An electrician sets the current of a grounding resistor by connecting or parting pairs of studs. Design the piece that joins one pair; each unit has four, so 2,400 a year.

Both studs are upright M6, 40 mm apart, and the surfaces under the piece are level. One is a tap, which can stand at 277 V when parted; the other is earthed. Each has a washer 18 mm across and a nut on top. The next pairs stand 25.4 mm to either side and may be set differently. To change over, the nuts are slackened but nothing may come off, and the piece must stay captive on the earthed stud. Parted, it needs at least 5.5 mm of air to any tap's washer. Behind the earthed stud 60 mm are free. It carries up to 5 A in warm air.

The piece slides instead of lifting off. At the tap end it is an open fork, so it can leave under a slackened nut. At the earth end a closed slot, 30.6 mm long, keeps it captive and gives 24 mm of travel. Slid back, its tips stand 16 mm from the tap's axis; less the washer's 9 mm radius, that leaves 7 mm of air. It then reaches 32 mm behind the earthed stud, well within the 60 mm.

The strap is 16 mm wide. A wider one would have more copper but come nearer to the next tap; this one keeps 25.4 - 8 - 9 = 8.4 mm from that washer. Fork and slot are 6.6 mm wide, which leaves two 4.7 mm legs. In 1.5 mm copper they have 14 mm2 together, or 0.35 A/mm2 at 5 A.

It is laser-cut, tumbled so that it slides without scratching, and tin plated to keep the contacts sound.

The part in CadQuery (millimetres):

```python
"""Tap link."""

import cadquery as cq

LINK_END = 8
CORNER_R = 2
TAP_PITCH = 40
BAR_W, BAR_HOLE, TAP_LINK_T, TAP_SLIDE = 16, 6.6, 1.5, 24  # slid back, a link stands 7 clear of its tap
TAP_SLOTS = ((-TAP_PITCH / 2 - LINK_END, 2 * LINK_END + BAR_HOLE), ((TAP_PITCH - TAP_SLIDE) / 2, TAP_SLIDE + BAR_HOLE))  # fork and slide
pitch = TAP_PITCH
width = BAR_W
t = TAP_LINK_T
slots = TAP_SLOTS
slot_w = BAR_HOLE

strap = (
    cq.Workplane("XY")
    .box(pitch + 2 * LINK_END, width, t, centered=(True, True, False))
    .edges("|Z")
    .fillet(CORNER_R)
)
for x, length in slots:
    strap = strap.cut(cq.Workplane("XY").center(x, 0).slot2D(length, slot_w).extrude(t))

result = strap
```
